Needed: the block between the folded leg of an aerial arch and the deck of a small survey boat. Datum: the line where the leg's outer face meets the block; x outboard, y along the boat, z up from the deck, in mm.

- The leg's foot tab rests on it at z 10. The tab is 60 wide and reaches x 29; its bend begins at x 2 and runs inboard.
- Two M6 screws pass down through tab, block and deck at x 18, y ±19.
- The deck is 2.7 mm plastic, flat from x -8 to x 30.
- Worst load: 20 N m fore and aft, from a hand on the antenna.
- It is in view, in sun and salt spray, and ropes and hands pass over it.
- 480 a year.

This block keeps a narrow tab from rocking on a soft deck. It therefore covers as much flat deck as is useful: x -7 to 30, and 74 mm along the boat.

The length spares the deck, not the screws. Only these two screws hold the tab to the block, so under 20 N m the tab tips about its own end, 49 mm from the far screw, which then pulls 20 / 0.049 = 408 N. The tab's end presses on the block just as hard. The 7 mm of block beyond it lets the deck bear this on a strip some 14 mm wide, instead of under the tab's edge. The 7 mm inboard of the leg's face puts metal under the bend.

I mill it from 6061-T6 flat bar, 10 mm thick to meet the leg. Metal doesn't creep under the screws' clamping as a plastic block would. Two 6.6 mm holes pass the screws. Corners of 3 mm radius and a 0.5 mm chamfer round the top spare hands and ropes, and help the powder coat to cover the edges.

The model, in FreeCAD:

```python
"""Arch foot. Here z 0 is the block's top, where the leg's outer face meets it; the deck is at z -10."""

import FreeCAD as App
import Part
from FreeCAD import Vector

ARCH_W = 74
FOOT_H, FOOT_IN, FOOT_OUT, FOOT_SCREW, FOOT_CHAMFER = 10, 7, 30, 18, 0.5
ARCH_SCREW_Y = 19
CLEARANCE = {3: 3.4, 4: 4.5, 5: 5.5, 6: 6.6, 8: 9}

foot = Part.makeBox(FOOT_OUT + FOOT_IN, ARCH_W, FOOT_H, Vector(-FOOT_IN, -ARCH_W / 2, -FOOT_H))
upright = [e for e in foot.Edges if abs(e.CenterOfMass.z + FOOT_H / 2) < 0.01]
foot = foot.makeFillet(3, upright)
top = [e for e in foot.Edges if abs(e.CenterOfMass.z) < 0.01]
foot = foot.makeChamfer(FOOT_CHAMFER, top)
for y in (-ARCH_SCREW_Y, ARCH_SCREW_Y):
    foot = foot.cut(Part.makeCylinder(CLEARANCE[6] / 2, FOOT_H + 2, Vector(FOOT_SCREW, y, -FOOT_H - 1)))

result = foot
Part.show(result)
```
